When a circuit breaker pole interrupts up to 10 kA, an arc burns between its contacts, and one of these parts on each side must keep it off the nylon case. From the centre of the fixed contact's downward face, the moving arm opens to 10.7 mm below and 5.4 mm behind; two 1.8 mm posts cross the pole at 1 mm behind and 4.85 mm above, and at 12 mm behind and 7.85 mm below; a coil lead ends 2.9 mm in front, the arc chute's steel plates begin 10.1 mm above, and a 5.7 mm boss is centred 16 mm behind and 3.65 mm above. Across the pole there is room from the conductors' edges, 3.5 mm off the middle, to the posts' shoulders at 5.1 mm; we use 2,000,000 a year, and assembly should not have to sort left from right.

Nylon melts at about 220 °C and an arc is far hotter, so the shield is steatite, pressed flat and fired.

- **Thickness:** 1.5 mm in the 1.6 mm between conductors and shoulders. The plate cannot wander, and 0.1 mm is left for assembly.
- **Outline:** 16.5 x 19.4 mm. It starts just below the open arm and ends 1.6 mm under the chute's plates, so the whole contact gap is covered.
- **Rear edge:** it reaches 14 mm behind the contact's centre at the bottom, to take in the lower post. Higher up it steps in to 12.4 mm, because the boss begins at 13.15 mm.
- **Holes:** two of 2 mm slip over the 1.8 mm posts, so the plate needs no other fixing. The thinnest land, beside the lower hole, is 1 mm.
- **Handing:** both faces are plain, so the same plate fits either side.
- **Corners:** rounded to 1 mm, since sharp ceramic corners chip.

The model, in FreeCAD:

```python
"""Arc side plate.

X runs back and Y up. The centre of the fixed contact's downward face is at X -24, Y 33.85;
Z is 0 at the plate's mid-thickness.
"""

import FreeCAD as App
import Part
from FreeCAD import Vector

LINER = [(-26.5, 23), (-10, 23), (-10, 31), (-11.6, 34), (-11.6, 42.4), (-26.5, 42.4)]
LINER_T, LINER_PEGS = 1.5, [(-23, 38.7), (-12, 26)]

points = [Vector(x, y, -LINER_T / 2) for x, y in LINER]
outline = Part.Face(Part.makePolygon(points + points[:1]))
plate = outline.extrude(Vector(0, 0, LINER_T))

# Only the upright corner edges have their centre at mid-thickness
corners = [e for e in plate.Edges if abs(e.CenterOfMass.z) < 0.01]
plate = plate.makeFillet(1, corners)

discs = [Part.makeCylinder(1, LINER_T + 2, Vector(x, y, -LINER_T / 2 - 1)) for x, y in LINER_PEGS]

result = plate.cut(discs)
Part.show(result)
```
